- Last station of a stamping die: here a finished cover is cut from the strip and drops away.
- Datum: station centre, on the die face; x across the strip, y along it.
- The cover is 75 × 27 mm in 0.4 mm mild steel, flanges up. At each end a tie 3.5 mm wide holds it, to be cut at x ±38.
- The punch is 76 × 25 mm and goes 3 mm below the die face. Cutting clearance: 0.04 mm a side.
- Load: 2 × 3.5 mm × 120 N/mm = 840 N.
- Two 2.98 mm pilots come down at (±43, −17.75).
- Seat: a window 92.01 × 46.01 mm with R4 corners, 25 mm deep. The backing plate below has an opening 79.1 × 30.6 mm, and M4 screws come up through it at (0, ±19), reaching 10 mm into the window.
- At least 250,000 strokes between regrinds. One a die, 12 a year.

The opening has to shear two ties cleanly and then let go of the cover. The insert is D2, milled, hardened, wire-cut and ground.

- **Opening:** 76.08 mm long, which is the punch plus 0.04 mm a side where it cuts. Across the flanges it is 27.6 mm, so a 27 mm cover has 0.3 mm a side and isn't scraped.
- **Land:** 2.5 mm. The punch goes 3 mm deep and so pushes the cut ends past it at every stroke.
- **Relief:** below the land the opening grows by 0.5 mm a side. A wire would cut straight through the land, so this step is spark-eroded, with R 0.8 corners.
- **Body:** 92 × 46 × 25 mm with R4 corners, 0.005 mm a side in its window.
- **Threads:** M4, blind from below. In the 8.7 mm wall beside the relief they leave 2 mm outside and 2.7 mm inside.
- **Pilot holes:** 3.08 mm, near all four corners, so the insert works either way round.

The part in FreeCAD (millimetres):

```python
"""Cut-off insert, centred on the station; z = 0 is its underside, and the die face is at z = 25."""

import FreeCAD as App
import Part
from FreeCAD import Vector

PITCH = 35.5
PILOT_X = 43
COVER_L = 75
COVER_W = 27
PIERCE_D = 3
STUB = 0.5  # the ties are cut this far outside the trimmed ends, so that no edge is cut twice
CUT_PLAY = 0.04
RELIEF = 0.5
SINKER_R = 0.8


def pairs(x, ys):
    return [(side * x, y) for y in ys for side in (-1, 1)]


DIE_T = 25
SCREW = {4: (0.7, 4.5, 8, 5), 5: (0.8, 5.5, 9.5, 5.5), 6: (1, 6.6, 11, 7), 8: (1.25, 9, 14, 9), 12: (1.75, 13.5, 20, 13)}
CORE = {4: 3.3, 5: 4.2, 6: 5, 8: 6.8, 12: 10.2}
TAP_DEPTH = {4: 12, 5: 13, 6: 12, 8: 18, 12: 24}
CUT_INSERT = (92, 46)
CUT_INSERT_R = 4
CUT_OFF_TAPS = [(0, -19), (0, 19)]
PART_HOLE, PART_LAND = (COVER_L + 2 * (STUB + CUT_PLAY), COVER_W + 0.6), 2.5  # the punch pushes the cut ends right through the land


def holes(points, d, z0, z1):
    return [Part.makeCylinder(d / 2, abs(z1 - z0), Vector(x, y, min(z0, z1))) for x, y in points]


def tapped(points, m, z, way=-1):
    """Blind threads from the face at z; the core hole goes three pitches deeper."""
    depth = TAP_DEPTH[m]
    return (holes(points, m, z, z + way * depth)
            + holes(points, CORE[m], z, z + way * (depth + 3 * SCREW[m][0])))


def prism(size, z0, z1, r, grow=0):
    """A centred block from z0 to z1, its upright edges rounded with r."""
    w, l = size[0] + 2 * grow, size[1] + 2 * grow
    block = Part.makeBox(w, l, z1 - z0, Vector(-w / 2, -l / 2, z0))
    upright = [e for e in block.Edges if abs(e.tangentAt(e.FirstParameter).z) > 0.9]
    return block.makeFillet(r, upright)


part = prism(CUT_INSERT, 0, DIE_T, CUT_INSERT_R)
part = part.cut(prism(PART_HOLE, 0, DIE_T, 0.3))
part = part.cut(prism(PART_HOLE, 0, DIE_T - PART_LAND, SINKER_R, grow=RELIEF))
for hole in holes(pairs(PILOT_X, (-PITCH / 2, PITCH / 2)), PIERCE_D + 2 * CUT_PLAY, 0, DIE_T):
    part = part.cut(hole)
for hole in tapped(CUT_OFF_TAPS, 4, 0, 1):
    part = part.cut(hole)

result = part.removeSplitter()
Part.show(result)
```
